A folding drone arm hinges between two of these, which stand between the hub's decks, 40 mm apart; 3,200 are needed a year. Measured from the foot of the front face, the arm's M4 pivot screw lies 4.5 mm ahead and 6.5 up, and a 4 mm hardened pin that ends the fold, to be held firmly here, lies 10.4 behind and 10.9 up; M3 screws come through the lower deck 4.5 and 16.5 behind the face and through the upper deck 11 behind it. The raised arm bears on the front face up to 40 mm above the lower deck with its half of 10.6 N m, its shoulders sweep past 8 mm from the pivot, a dropped arm may put 2.2 kN on the pin here, and the room is 8.5 mm wide.

The arm's thrust goes into a flat front face and its pivot sits just ahead of it, so the cheek is a 21 x 40 mm block with a small nose. It is milled from 6061, 8 mm thick, within the 8.5 mm room. The nose is round about the pivot at radius 4.5, which lets the arm's shoulders pass.

The pin's bore is 3.975 mm, a press fit, and runs through the full thickness: 2.2 kN on 4 x 8 mm is 69 MPa. It lies between the two lower screw holes, with over 2 mm of metal to each. All three M3 holes are blind, threaded 8 mm deep.

Pockets 1.2 mm deep on both sides leave a rim of 2.5 mm, a diagonal rib and a 5.6 mm web. They save about 2.4 g, or 38 g over sixteen cheeks, and stop short of the pin's bore and the front face.

The part in CadQuery (millimetres):

```python
"""Seat cheek."""

import math
import cadquery as cq

CORE = {2.5: 2.05, 3: 2.5, 4: 3.3}  # tap drills
THREAD_DEPTH, CORE_DEPTH = 8, 10  # blind M3 holes
BUSH_LEAD_IN = 0.3
PRESS = 0.025
DOWEL_D = 4
HUB_GAP = 40
TAB_R = 189
SEAT_L = 21
SEAT_T = 8
SEAT_RIM, SEAT_POCKET, SEAT_POCKET_R = 2.5, 1.2, 2.5
SEAT_TOP_SCREW_R, SEAT_FOOT_SCREW_R = 178, (172.5, 184.5)
KNUCKLE_R, PIVOT_RISE, PIVOT_D = 4.5, 6.5, 4.1
FOLD_STOP = 85
FOLD_LEVER = 14.5
FOLD_SEAT = 0.8
SIDES = (1, -1)  # the cheek's two faces


def polar(radius, angle, origin=(0, 0)):
    return origin[0] + radius * math.cos(math.radians(angle)), origin[1] + radius * math.sin(math.radians(angle))


def heading(a, b):
    return math.degrees(math.atan2(b[1] - a[1], b[0] - a[0]))


def tangent_point(point, centre, radius, side):
    """Where a line from the point touches the circle."""
    return polar(radius, heading(centre, point) + side * math.degrees(math.acos(radius / math.dist(point, centre))), centre)


TAIL_SEAT = (FOLD_SEAT - KNUCKLE_R - DOWEL_D / 2, -FOLD_LEVER)
FOLD_PIN = polar(math.hypot(*TAIL_SEAT), heading((0, 0), TAIL_SEAT) - FOLD_STOP, (KNUCKLE_R, PIVOT_RISE))


def tapped_holes(body, plane, points, size=3, depth=THREAD_DEPTH, core_depth=CORE_DEPTH):
    """Blind tapped holes, from the plane downward."""
    return body.copyWorkplane(plane).pushPoints(points).cboreHole(CORE[size], size, depth, core_depth)


def seat_outline():
    """x runs outward from the cheek's front face, y up from the lower deck."""
    pivot = (KNUCKLE_R, PIVOT_RISE)
    knuckle_top = PIVOT_RISE + KNUCKLE_R
    return (
        cq.Workplane("XY")
        .moveTo(-SEAT_L, 0)
        .lineTo(0, 0)
        .lineTo(*tangent_point((0, 0), pivot, KNUCKLE_R, 1))
        .threePointArc(polar(KNUCKLE_R, 0, pivot), (KNUCKLE_R, knuckle_top))
        .lineTo(SEAT_POCKET_R, knuckle_top)
        .tangentArcPoint((0, knuckle_top + SEAT_POCKET_R), relative=False)
        .lineTo(0, HUB_GAP)
        .lineTo(-SEAT_L, HUB_GAP)
        .close()
    )


def seat_pockets():
    """Two shallow pockets that leave a diagonal rib."""
    back, front, foot, top = SEAT_RIM - SEAT_L, -SEAT_RIM, SEAT_RIM, HUB_GAP - SEAT_RIM
    rib_back, rib_front, step_x, step_y = HUB_GAP - 8, 14, -13.4, 14
    upper = [(back, rib_back + 1.2), (front, rib_front + 1.2), (front, top), (back, top)]
    lower = [(back, foot), (step_x, foot), (step_x, step_y), (front - 1, step_y), (back, rib_back - 1.2)]
    return [cq.Sketch().polygon(pts + pts[:1]).vertices().fillet(SEAT_POCKET_R) for pts in (upper, lower)]


SEAT_BORES = [((KNUCKLE_R, PIVOT_RISE), PIVOT_D), (FOLD_PIN, DOWEL_D - PRESS)]

cheek = seat_outline().extrude(SEAT_T / 2, both=True)
for pocket in seat_pockets():
    for s in SIDES:
        cheek = cheek.cut(
            cq.Workplane("XY", origin=(0, 0, s * SEAT_T / 2)).placeSketch(pocket).extrude(SEAT_POCKET, both=True)
        )
for at, diameter in SEAT_BORES:
    cheek = (
        cheek.copyWorkplane(cq.Workplane("XY", origin=(0, 0, SEAT_T / 2)))
        .pushPoints([at])
        .hole(diameter)
        .edges(cq.selectors.RadiusNthSelector(0))  # each bore is the smallest so far
        .chamfer(BUSH_LEAD_IN)
    )
cheek = tapped_holes(cheek, cq.Workplane("ZX", origin=(SEAT_TOP_SCREW_R - TAB_R, HUB_GAP, 0)), [(0, 0)])
cheek = tapped_holes(cheek, cq.Workplane("XZ"), [(r - TAB_R, 0) for r in SEAT_FOOT_SCREW_R])

result = cheek
```
